A tilting welding table hangs on one side of a cast stand; this part ties the stand to the floor. Datum: the middle of the stand's drive face, in front, with y to the back and x to the side.

The stand's sole is 500 mm wide and runs from y = 6 to 110. It has M12 threads at x = ±190, y = 36 and 84. The table's middle is at y = −595. Fully loaded, it tips the stand forward with about 2,300 Nm. When it tilts, its edge dips to 21 mm over the floor on the middle line, and to 46 mm at 150 mm either side.

Two bought clamps sit on top, in front of the stand: M6 pairs at (183, −9) and (183, −75), and at (217, −85) and (217, −111). The floor is flat concrete, drilled on site for 16 mm anchors. 150 a year.

The table tips forward and also dips between the feet, so the plate is an H: two skids, 100 mm wide, joined only under the stand. The 300 mm gap keeps steel out of the table's way.

The skids run from 520 mm in front to 180 mm behind, with an 18 mm anchor hole near each end. If a skid bears only at its ends, half the tipping moment gives 1,150,000 / (100 × 20² / 6) = 170 MPa, which S235 bears. That settles the 20 mm thickness.

The stand's four M12 screws are countersunk from below, so the plate lies flat on the floor. The clamps' M6 threads go straight into the plate.

It is laser-cut in one piece, countersunk, tapped, chamfered and painted. The inner corners are rounded to 30 and 40 mm, because the skids bend there.

The model, in CadQuery:

```python
"""Stand foot. x and y count from the middle of the stand's drive face, but z from the floor, on which the plate lies."""

import cadquery as cq

CLEAR = {3: 3.4, 4: 4.5, 5: 5.5, 6: 6.6, 8: 9, 10: 11, 12: 13.5, 20: 22}
SINK = 2.24  # ISO 10642 head across, in diameters
HOSE_PITCH, LEAD_PITCH = 66, 26  # DIN 3015-1 groups 6 and 2
FLANGE_TO = 74  # the reducer that tilts the table, in front of the stand
ADAPTER_T = 50
ADAPTER_BACK = FLANGE_TO + ADAPTER_T
PLATE_T = 20
TILT_SEAT = 471
HOSE_Y = 553
LEAD_Y_TILT = 497
STAGGER = 17
STAND_HALF = 250
STAND_DEPTH = 110
SKID_W, SKID_FRONT, SKID_BACK, ANCHOR_HOLE, SOLE_SCREWS = 100, -520, 180, 18, [(x, y) for x in (-190, 190) for y in (36, 84)]

STAND_FRONT = TILT_SEAT + ADAPTER_BACK


def saddle_screws(pitch, at=(0, 0)):
    return [(at[0], at[1] + pitch / 2), (at[0], at[1] - pitch / 2)]


SKID_X = STAND_HALF - SKID_W / 2
SKID_SCREWS = [
    *saddle_screws(HOSE_PITCH, (SKID_X - STAGGER, HOSE_Y - STAND_FRONT)),
    *saddle_screws(LEAD_PITCH, (SKID_X + STAGGER, LEAD_Y_TILT - STAND_FRONT)),
]
INNER = STAND_HALF - SKID_W
WEB_BACK = STAND_DEPTH + 8

# Two skids joined by a web
plate = (
    cq.Workplane("XY")
    .polyline([
        (-STAND_HALF, SKID_BACK), (-STAND_HALF, SKID_FRONT),
        (-INNER, SKID_FRONT), (-INNER, 0),
        (INNER, 0), (INNER, SKID_FRONT),
        (STAND_HALF, SKID_FRONT), (STAND_HALF, SKID_BACK),
        (INNER, SKID_BACK), (INNER, WEB_BACK),
        (-INNER, WEB_BACK), (-INNER, SKID_BACK),
    ])
    .close()
    .extrude(PLATE_T)
)

# Rounded corners: web front, web back, skid ends
plate = (
    plate.edges("|Z")
    .edges(cq.selectors.BoxSelector((-INNER - 1, -1, -1), (INNER + 1, 1, PLATE_T + 1)))
    .fillet(40)
)
plate = (
    plate.edges("|Z")
    .edges(cq.selectors.BoxSelector((-INNER - 1, WEB_BACK - 1, -1), (INNER + 1, WEB_BACK + 1, PLATE_T + 1)))
    .fillet(30)
)
plate = plate.edges("|Z and (>Y or <Y)").fillet(20)

# Anchor holes and saddle screws from the top
plate = (
    plate.faces(">Z").workplane(origin=(0, 0, PLATE_T))
    .pushPoints([(x, y) for x in (-SKID_X, SKID_X) for y in (SKID_FRONT + 32, SKID_BACK - 32)])
    .hole(ANCHOR_HOLE)
    .faces(">Z").workplane(origin=(0, 0, PLATE_T))
    .pushPoints(SKID_SCREWS)
    .hole(6)
)

# Countersunk sole screws from below, where the workplane's y points backwards
result = (
    plate.faces("<Z").workplane(origin=(0, 0, 0))
    .pushPoints([(x, -y) for x, y in SOLE_SCREWS])
    .cskHole(CLEAR[12], SINK * 12, 90)
)
```
